The upper run of a robot's rubber track would sag and slap without support, and this roller carries it. The track's inner face passes 28 mm above the roller's axis. The track is 80 mm wide and has a row of lugs down its middle, 16 mm wide and 10 mm high, which must pass freely and keep the track in line. The roller turns on a fixed 12 mm axle through two 6001 bearings, 28 mm outside and 8 mm wide, whose outer faces lie 28 mm either side of the track's middle. The load is light, some 30 N, but grit, water and summer heat are constant. Eighty a year.

With so little load, geometry and dirt decide. Acetal needs no coating, doesn't corrode and runs quietly against rubber. At 80 a year it is turned from rod, without a mould.

The roller is 56 mm across, to meet the track, and 60 mm wide. A groove 20 mm wide and 11 mm deep gives the lugs 2 mm a side and 1 mm under their tips. It leaves a 34 mm waist round a 24 mm bore, so a 5 mm wall.

The bearing seats are bored to 27.91 mm for a 28 mm ring. Acetal grows about 0.09 mm on that size over 30 K, so the rings of a new roller stay tight until it is that much warmer than when fitted. Acetal also creeps, so the grip eases with age and a ring may then slip at less warmth. The axle's shoulder and end washer still keep the bearings in; a roller whose rings turn in their seats is replaced. Each seat is 2 mm deeper than its bearing, which sets the bearing back from the face.

The part in build123d (millimetres):

```python
"""Return roller."""

import math
from functools import cache
from build123d import *

LEAD_IN = 0.5
SEATS = {"6001": 27.91, "6004": 41.99, "6704": 26.99, "6806": 41.99}  # the roller uses 6001: in acetal, tight enough for 30 K of warmth when new. The others are M7, for aluminium
ROLLER_D = 56
WHEEL_W = 60
GROOVE_W = 20
WHEEL_WAIST = 34
WHEEL_SEAT = 20  # from the wheel's middle to each bearing


def toward(a, b, distance):
    share = distance / math.dist(a[:2], b[:2])
    return a[0] + (b[0] - a[0]) * share, a[1] + (b[1] - a[1]) * share


def turned(*points):
    """Half the section of a round piece, from (diameter, z) or (diameter, z, chamfer)."""
    line, corners = [(p[0] / 2, p[1]) for p in points], []
    for i, p in enumerate(points):
        corners += [toward(line[i], line[i - 1], p[2]), toward(line[i], line[(i + 1) % len(line)], p[2])] if len(p) > 2 else [line[i]]
    with BuildSketch(Plane.XZ) as section:
        Polygon(*corners, align=None)
    return section.sketch


def wheel_section(d):
    half, seat = WHEEL_W / 2, SEATS["6001"]
    side = [(round(seat) - 4, WHEEL_SEAT), (seat, WHEEL_SEAT), (seat, half, LEAD_IN), (d, half, 1.5), (d, GROOVE_W / 2), (WHEEL_WAIST, GROOVE_W / 2)]
    return turned(*side, *[(p[0], -p[1], *p[2:]) for p in side[::-1]])


@cache
def make_return_roller():
    with BuildPart() as piece:
        revolve(wheel_section(ROLLER_D), Axis.Z)
    return piece.part


result = make_return_roller()
```
